Across the front of a coffee kiosk, this member joins two steel corner posts whose facing sides are 1,800 mm apart, and it fits in the 34 mm between the counter's underside and the heads of the doors. Measured from the middle of its front face, x to the right, it takes two M6 door pivots from below at x −116 and 876, 9 mm behind the face, and four M5 screws from below at x −20, 140, 300 and 460, 30 mm behind it, which hang the pickup cells. Two uprights 40 mm wide, centred at x −866 and −60, support it from 24 mm behind the face rearward; it carries up to 500 N downward between supports and 300 N sideways at a pivot, 60 a year.

A hollow section 40 deep and 30 high, with a 3 mm wall, fits the height and leaves 4 mm of clearance over the doors. The 40 mm depth gives the uprights 16 mm to be welded to, and puts the cell screws 10 mm from the rear face.

The longest free span runs from the middle upright to the right post, 940 mm. With 500 N in its middle the rail sags about 0.9 mm.

It is S235, sawn to 1,800 mm and welded between the posts. A 3 mm wall would give an M6 screw only three turns of thread, so the lower wall gets plain holes for blind rivet nuts: two of 9.1 mm for M6 and four of 7.1 mm for M5. The upper wall stays whole under the counter.

The model, in OpenSCAD:

```openscad
// Front rail. The origin is the middle of its length and section: the front face lies at y = -20, and z points up.

$fn = 96;
eps = 0.01;

// rivet nut holes
NUT_HOLE_M5 = 7.1;
NUT_HOLE_M6 = 9.1;
HALF_W = 950;
HALF_D = 750;
SHEET = 2;
TUBE_WALL = 3;
TUBE_R = 5;
POST_W = 45;
POST_INSET = 5;
POST_X = HALF_W - POST_INSET - POST_W;
GLASS_T = 6;
RAIL_W = 40;
RAIL_H = 30;
RAIL_Y = HALF_D - GLASS_T - SHEET;
PIVOT_X = 876;
LEFT_PIVOT_X = -116;
PIVOT_Y = 733;
STATION_PITCH = 160;
CELL_XS = [for (k = [0:2]) 60 + k * STATION_PITCH];
PICKUP_X = CELL_XS[1];
HANGER_Y = 3 * RAIL_W / 4 - RAIL_Y;
HANGER_SCREWS = [for (k = [-3:2:3]) [PICKUP_X + k * STATION_PITCH / 2, HANGER_Y]];
PIVOTS = [[LEFT_PIVOT_X, -PIVOT_Y], [PIVOT_X, -PIVOT_Y]];

module rounded_rectangle(w, h, r) {
    offset(r = r)
        square([w - 2 * r, h - 2 * r], center = true);
}

module pins(points, d, a, b) {
    for (p = points)
        translate([p[0], p[1], a])
            cylinder(d = d, h = b - a);
}

// Steel hollow section along x.
module tube(length, w, h) {
    rotate([90, 0, 90])
        linear_extrude(length, center = true)
            difference() {
                rounded_rectangle(w, h, TUBE_R);
                rounded_rectangle(w - 2 * TUBE_WALL, h - 2 * TUBE_WALL, TUBE_R - TUBE_WALL);
            }
}

module front_rail() {
    difference() {
        tube(2 * POST_X, RAIL_W, RAIL_H);
        translate([0, RAIL_Y - RAIL_W / 2, 0]) {
            pins(PIVOTS, NUT_HOLE_M6, -RAIL_H / 2 - eps, -RAIL_H / 2 + 2 * TUBE_WALL);
            pins(HANGER_SCREWS, NUT_HOLE_M5, -RAIL_H / 2 - eps, 0);
        }
    }
}

front_rail();
```
